A turning disc must hold back a column of 40 mm balls and let them drop once a turn. Everything here is measured from its own axis.

The balls come down a 43 mm duct whose centre is 60 mm away. Facing the disc across the duct, 81.5 mm from the axis, stands a springy blade that can give way by 2.6 mm at 0.6 N/mm. The disc bolts under a hub with a 24 mm face, an 11 mm centring nose and three M3 threads at radius 8.75, at 60°, 180° and 300° from the drive shaft's flat. The opening has to lie in line with that flat, because a cam on the same shaft works the next stage. Screw bosses of the cover stand 45 mm from the axis, and the tray is 3 mm below. It turns at up to 82 rpm, rubs on balls all the time and is seen through a clear cover. 20,000 a year.

To hold a ball, the gap between rim and blade must be under 40 mm; to pass one, it must be over. A diameter of 88 mm leaves 81.5 - 44 = 37.5 mm, and the disc turns 1 mm inside the cover's bosses. The notch is an arc of 46 mm diameter centred 60 mm out. It cuts in to 37 mm from the axis and opens the gap to 44.5 mm.

The notch's corners are rounded to 12 mm, so a ball caught as it closes is lifted or pushed against the blade and not nipped.

The outline is flat and the volume suits a press tool, so I blank it from 1.5 mm stainless strip. That stays bright under the cover without plating. Tumbling takes the edge off, since a sharp rim would score the balls. A centre hole of 11.1 mm fits the hub's nose, and three 3.2 mm holes fix the disc to the hub. They are evenly spaced, so whoever fits the disc must line the notch up with the flat.

The model, in CadQuery:

```python
"""Gate disc. The rim bears the column of balls; once a turn the notch, on +x like the shaft's flat, lets balls drop to the next stage."""

from math import cos, radians, sin

import cadquery as cq


def polar(r, angle):
    return r * cos(radians(angle)), r * sin(radians(angle))


FEED_AT = (60, 0)
DISC_D = 88
DISC_T = 1.5
NOTCH_D = 46
DISC_PILOT = 11
DISC_SCREWS = [polar(8.75, a) for a in (60, 180, 300)]
DISC_HOLES = (DISC_PILOT + 0.1, 3.2)  # for the hub's nose and for its screws

notch = cq.Workplane("XY").center(*FEED_AT).circle(NOTCH_D / 2).extrude(DISC_T)

disc = (
    cq.Workplane("XY")
    .circle(DISC_D / 2)
    .extrude(DISC_T)
    .cut(notch)
    .edges("|Z")
    .fillet(12)
    .faces(">Z")
    .workplane(origin=(0, 0, 0))
    .hole(DISC_HOLES[0])
    .pushPoints(DISC_SCREWS)
    .hole(DISC_HOLES[1])
)

result = disc
```
